The lift of a 1,000 kg warehouse carrier is driven by this crank on a reducer's output flange. Sizes are from the flange's face and axis.

- Flange: 25 mm centring bore, 5 mm deep; eight M8 on an 80 mm circle, the first 22.5 degrees from the crank pin's direction; a clocking pin with a 6 mm shank, 40 mm from the axis, opposite the crank pin.
- Crank pin: 25 mm, on a radius of 27 mm. Its 28 by 3 mm head must stay trapped on the flange side.
- The rod's bearing, with an inner ring 20 mm wide, starts 30 mm from the flange.
- With the lift down, the 25 mm pin of a lever stands 55 mm from the axis, on the side away from the crank pin. Its tip is 25.7 mm from the flange and may stray by 2 mm.
- Torque 420 N m; 13 kN from the rod on every stroke.
- 500 a year.

I make it a turned disc of 42CrMo4, 108 mm across and 25 mm thick, because the pin needs a long, stiff seat. A 3 mm spigot centres it, so the clocking pin only has to set the angle.

A 44 mm boss round the crank pin rises 5 mm to the 30 mm level and is the shoulder for the rod's bearing. On the flange side a recess of 28.5 by 3.5 mm takes the pin's head. Once the crank is screwed on, the flange shuts the head in, and the swinging load can't work the pin out. That leaves 26.5 mm of seat.

Boss and recess cover the two flange threads nearest the pin, so six M8 screws carry the torque, with their heads sunk in counterbores.

At full thickness the lever's pin would pass with 0.7 mm to spare, less than its 2 mm of stray. I mill the half away from the crank pin down by 6 mm, and the gap becomes 6.7 mm.

The model, in FreeCAD:

```python
"""Crank. The half away from the pin is milled down: the lever pin's tip passes 6.7 over it, and may stray by 2.
The boss is the shoulder of the rod's bearing."""

import FreeCAD as App
import Part
from FreeCAD import Vector
from math import cos, radians, sin

CLEARANCE = {3: 3.4, 4: 4.5, 5: 5.5, 6: 6.6, 8: 9, 10: 11, 12: 13.5}
LEAD_IN = 0.5
RUNNING = 0.05
ROD_BEARING = (25, 42, 16, 20, 35.5)
CRANK_R = 27
CRANK_D, CRANK_T, CRANK_BOLTS, CRANK_SPIGOT, CRANK_PIN_D, CRANK_BOSS = 108, 25, 80, (25, 3), ROD_BEARING[0], (44, 5)
CRANK_RECESS = (28.5, 3.5)
CRANK_RELIEF, CRANK_COUNTERBORE = 6, (14, 15)
CRANK_DOWEL_AT = (-CRANK_BOLTS / 2, 0)
DOWEL_SHANK = (6, 12)
UP, DOWN = Vector(0, 0, 1), Vector(0, 0, -1)


def polar(r, angle, about=(0, 0)):
    return about[0] + r * cos(radians(angle)), about[1] + r * sin(radians(angle))


def circle_of(d, count, start=0, about=(0, 0)):
    return [polar(d / 2, start + 360 * k / count, about) for k in range(count)]


def lead_in(d, at, direction):
    r = d / 2 + LEAD_IN
    return Part.makeCone(r, 0, r, at, direction)


def fitted_holes(points, d, thickness, z=0):
    """Reamed or bored holes through a plate, with a lead-in on both faces."""
    tools = []
    for x, y in points:
        bottom, top = Vector(x, y, z), Vector(x, y, z + thickness)
        tools += [Part.makeCylinder(d / 2, thickness, bottom), lead_in(d, bottom, UP), lead_in(d, top, DOWN)]
    return tools


CRANK_SCREWS = circle_of(CRANK_BOLTS, 8, 22.5)[1:-1]
CRANK_TOP = CRANK_T + CRANK_BOSS[1]
CRANK_SEAT_L = CRANK_TOP - CRANK_RECESS[1]

crank = Part.makeCylinder(CRANK_D / 2, CRANK_T)
spigot = Part.makeCylinder((CRANK_SPIGOT[0] - RUNNING) / 2, CRANK_SPIGOT[1], Vector(0, 0, -CRANK_SPIGOT[1]))
crank = crank.fuse(spigot).removeSplitter()
rims = [
    e for e in crank.Edges
    if isinstance(e.Curve, Part.Circle)
    and (abs(e.CenterOfMass.z + CRANK_SPIGOT[1]) < 1e-4 or abs(e.CenterOfMass.z - CRANK_T) < 1e-4)
]
crank = crank.makeChamfer(LEAD_IN, rims)

boss = Part.makeCylinder(CRANK_BOSS[0] / 2, CRANK_BOSS[1], Vector(CRANK_R, 0, CRANK_T))
crank = crank.fuse(boss).removeSplitter()
crank = crank.cut(Part.makeCylinder(CRANK_RECESS[0] / 2, CRANK_RECESS[1], Vector(CRANK_R, 0, 0)))
for tool in fitted_holes([(CRANK_R, 0)], CRANK_PIN_D, CRANK_SEAT_L, CRANK_RECESS[1]):
    crank = crank.cut(tool)

for x, y in CRANK_SCREWS:
    crank = crank.cut(Part.makeCylinder(CLEARANCE[8] / 2, CRANK_T, Vector(x, y, 0)))
    crank = crank.cut(
        Part.makeCylinder(CRANK_COUNTERBORE[0] / 2, CRANK_COUNTERBORE[1], Vector(x, y, CRANK_T - CRANK_COUNTERBORE[1]))
    )

relief = Part.makeBox(CRANK_D, 2 * CRANK_D, CRANK_RELIEF, Vector(-CRANK_D, -CRANK_D, CRANK_T - CRANK_RELIEF))
crank = crank.cut(relief)

dowel_at = Vector(*CRANK_DOWEL_AT, 0)
crank = crank.cut(Part.makeCylinder(DOWEL_SHANK[0] / 2, CRANK_T, dowel_at))
crank = crank.cut(lead_in(DOWEL_SHANK[0], dowel_at, UP))

result = crank
Part.show(result)
```
